Boiled-over soup must not run down the control stems of a gas hob into the taps and switches below.

- Datum: the panel's upper surface, z = 0. The panel is 0.8 mm steel with an 18 mm hole, square to the stem.
- The stem is 6 mm round, turns 210° and slides 3 mm. It must return by its own spring.
- The knob above has a skirt 29.5 mm wide inside, which comes down to z = 9 when pushed; its hub comes down to z = 14.5.
- Below the panel, a switch reaches up to z = -5.
- Fitted by hand from above after the panel is on, and replaceable.
- Grease, detergent, about 100 °C.
- 90,000 a year.

Compression-moulded silicone stands the heat and stretches enough to strip from its core and to button in by hand.

The collar is 27 mm across and 12 high, so the knob's skirt passes over it. Its outer skirt stands on the panel and sheds water well outside the hole. An inner neck, 18.6 mm across, is squeezed by the 18 mm hole. Below the panel it widens to 20 mm to hold, then tapers to 17.4 mm at z = -3, which starts it in the hole and clears the switch.

At the top, a lip with a 5.4 mm opening closes on the 6 mm stem. It is only 1.4 mm thick at its edge, so it drags little on the returning stem. The roof behind it is 2 mm thick. Elsewhere the part is hollow, which saves rubber and keeps the neck soft.

CAD program (CadQuery, mm):

```python
"""Knob seal. A collar that buttons into the fascia; its neck is squeezed by the hole, and a thin lip closes round the stem."""

import cadquery as cq

SHEET = 0.8  # the panel's thickness
KNOB_HOLE = 18
STEM_D = 6
KNOB_Z = 12
SEAL_D = 27
LIP = 0.3

r, neck, stem, roof = SEAL_D / 2, KNOB_HOLE / 2 + LIP, STEM_D / 2 - LIP, KNOB_Z - 2
seal = (
    cq.Workplane("XZ")
    .polyline([
        (stem, KNOB_Z), (r - 0.2, KNOB_Z), (r, 0), (r - 1.8, 0), (r - 2.1, roof), (neck, roof), (neck, -SHEET), (neck + 0.7, -SHEET),
        (neck - 0.6, -3), (neck - 1.6, -3), (neck - 1.9, roof), (stem + 2, roof), (stem, KNOB_Z - 1.4),
    ])
    .close()
    .revolve(360, (0, 0, 0), (0, 1, 0))
    .faces(">Z")
    .edges(cq.selectors.RadiusNthSelector(-1))
    .fillet(1.5)
)

result = seal
```
